Four pillars hold a tray of circuit boards above the battery in a small rover's hull.
- Datum: the hull floor's upper face. The battery's top lies 75 mm above it, and the tray must clear it without wasting height.
- Floor and tray are each 3.04 mm sheet with 4.5 mm holes. M4 x 10 button screws come from below and from above.
- The battery's side is 8 mm from the pillar's axis.
- The battery's cradle, 24 mm high, is bored to fit round the pillars and is held in place by them alone. A spring pad pushes it forward with 45 N, shared by the four.
- The tray with its boards weighs under 1 kg.
- Dry, inside the hull. 16 a year.

The pillar has to set one height and take a screw at each end. I turn it from 6061 bar, 76 mm long, which leaves 1 mm between battery and tray.

The diameter is 10 mm. That leaves 3 mm of metal round the M4 thread and 3 mm between pillar and battery, where the cradle's wall can pass. The load hardly matters: 11 N at a height of 24 mm is 0.27 N m, about 3 MPa at the tapped foot.

Each screw reaches 7 mm past its sheet. The threads are 10 mm deep, so a screw never bottoms before it clamps. They are blind, with the drill's run-out beyond, and the middle stays solid. Both ends are alike, so the pillar can't go in upside down, and a 0.4 mm chamfer helps it through the cradle's hole.

The model, in OpenSCAD:

```openscad
// Tray pillar.

$fn = 96;

PITCH = 0.7;  // M4
LEAD_IN = 0.4;
PILLAR_D = 10;
PILLAR_LENGTH = 76;
PILLAR_THREAD = 10;
eps = 0.01;

// A turned bar along z with lead-ins on its outer corners.
module turned(d, length) {
    r = d / 2;
    rotate_extrude()
        polygon([
            [0, 0], [r - LEAD_IN, 0], [r, LEAD_IN],
            [r, length - LEAD_IN], [r - LEAD_IN, length], [0, length]
        ]);
}

// A tapped hole along z: the thread, then three pitches of core hole and the drill's point.
module blind_thread(size, depth) {
    r = (size - PITCH) / 2;
    end = depth + 3 * PITCH;
    rotate_extrude()
        polygon([
            [0, -eps], [size / 2, -eps], [size / 2, depth],
            [r, depth], [r, end], [0, end + 0.6 * r]
        ]);
}

difference() {
    turned(PILLAR_D, PILLAR_LENGTH);
    blind_thread(4, PILLAR_THREAD);
    translate([0, 0, PILLAR_LENGTH])
        mirror([0, 0, 1])
            blind_thread(4, PILLAR_THREAD);
}
```
